Twelve joints of a small walking robot are driven by a bought servo. This piece passes the servo's turning to a bracket or a moulded base. Heights are from the servo's face, along the output axis.
- Servo output: spline with 25 teeth, 6 mm over the tips and 5.4 mm at the roots, 4 mm high, with an M3 thread down its middle.
- Driven piece: lies flat at 5.2 mm and is at least 1.2 mm thick. It has a middle opening of 6.4 mm or more and four 2.2 mm screw holes on a 12.5 mm circle. Midway between screws, at two opposite places on that circle, are holes of 1.6 to 1.7 mm for locating it.
- Torque: 1.37 N m at stall, in both directions, without slack.
- Around it: a fixed bore of 17.3 mm. It must not rub on the servo.
- Quantity: 12,000 a year.

A toothed socket, two locating pins and 12,000 pieces a year point to injection moulding, and the torque to glass-filled nylon, PA6-GF30. The socket is 0.04 mm tighter than the spline, so there is no slack. An M3 screw draws the piece down until its 1.2 mm floor sits on the spline's end.

The disc is 17 mm across, which leaves about 1.4 mm of wall outside the four 1.6 mm pilot holes. At stall each screw sees 1.37 N m / (4 x 6.25 mm) = 55 N. Two pins, 1.5 mm thick and 1 mm high, centre and clock the driven piece without standing through a 1.2 mm sheet.

The underside stays 0.4 mm off the servo. Four pockets, 3 mm wide and 3.2 mm deep, open there. They thin the thick ring between spline and rim, so that it cools evenly and the top stays flat.

The model, in CadQuery:

```python
"""Horn. z = 0 is the servo's face."""

from math import cos, radians, sin
import cadquery as cq

SPLINE_D, SPLINE_ROOT, SPLINE_TEETH, SPLINE_TOP, SPLINE_GRIP = 6, 5.4, 25, 4, 0.04  # 25-tooth servo spline; its sockets are a push fit, tight on the diameter
PILOT = 1.6
CLEAR_M3 = 3.2
DRAFT, FINE_DRAFT = 1, 0.5
HORN_D, HORN_LOW, HORN_TOP, HORN_PCD = 17, 0.4, 5.2, 12.5
HORN_POCKET = (3, 3.2, 2.2)  # across, and deep; the third value isn't used here
HORN_EDGE = 0.4
HORN_PIN = (1.5, 1)
ARM_RING = 7.2


def turned(point, angle):
    """A corner turned about the origin."""
    c, s = cos(radians(angle)), sin(radians(angle))
    return (point[0] * c - point[1] * s, point[0] * s + point[1] * c)


def spline(grip=0):
    return [turned((((SPLINE_ROOT if k % 2 else SPLINE_D) - grip) / 2, 0), 180 * k / SPLINE_TEETH) for k in range(2 * SPLINE_TEETH)]


def revolved(*corners):
    """A solid turned about z from corners (radius, z)."""
    return cq.Workplane("XZ").polyline(corners).close().revolve(360, (0, 0, 0), (0, 1, 0))


def peg(d, start, end, draft=FINE_DRAFT):
    """A round boss or cored hole along z, d across at start and wider toward end."""
    grow = abs(end - start) * sin(radians(draft))
    return revolved((0, start), (d / 2, start), (d / 2 + grow, end), (0, end))


def horn_disc(pocket):
    pins = (
        cq.Workplane("XY", origin=(0, 0, HORN_TOP))
        .polarArray(HORN_PCD / 2, 90, 360, 2)
        .circle(HORN_PIN[0] / 2)
        .extrude(HORN_PIN[1])
        .faces(">Z")
        .edges()
        .chamfer(0.3)
    )
    holes = cq.Workplane("XY").polarArray(HORN_PCD / 2, 45, 360, 4).circle(PILOT / 2).extrude(HORN_TOP + 1)
    disc = (
        peg(HORN_D - 0.15, HORN_LOW, HORN_TOP, DRAFT)
        .edges("%CIRCLE")
        .chamfer(HORN_EDGE)
        .union(pins)
        .cut(holes)
    )
    core = peg(HORN_POCKET[0], HORN_LOW + pocket, 0)
    for k in range(4):
        x, y = turned((HORN_PCD / 2 - 0.5, 0), 90 * k)
        disc = disc.cut(core.translate((x, y, 0)))
    return disc


def spline_socket(mouth):
    """The room for the spline, with its lead-in, and the centre screw's hole."""
    lead_in = revolved((0, 0), (SPLINE_D / 2 + 0.5, 0), (SPLINE_D / 2 + 0.5, mouth), (SPLINE_D / 2 + 0.2, mouth + 0.3), (0, mouth + 0.3))
    return (
        cq.Workplane("XY")
        .polyline(spline(SPLINE_GRIP))
        .close()
        .extrude(SPLINE_TOP)
        .union(lead_in)
        .union(cq.Workplane("XY").circle(CLEAR_M3 / 2).extrude(ARM_RING + 1))
    )


result = horn_disc(HORN_POCKET[1]).cut(spline_socket(HORN_LOW))
```
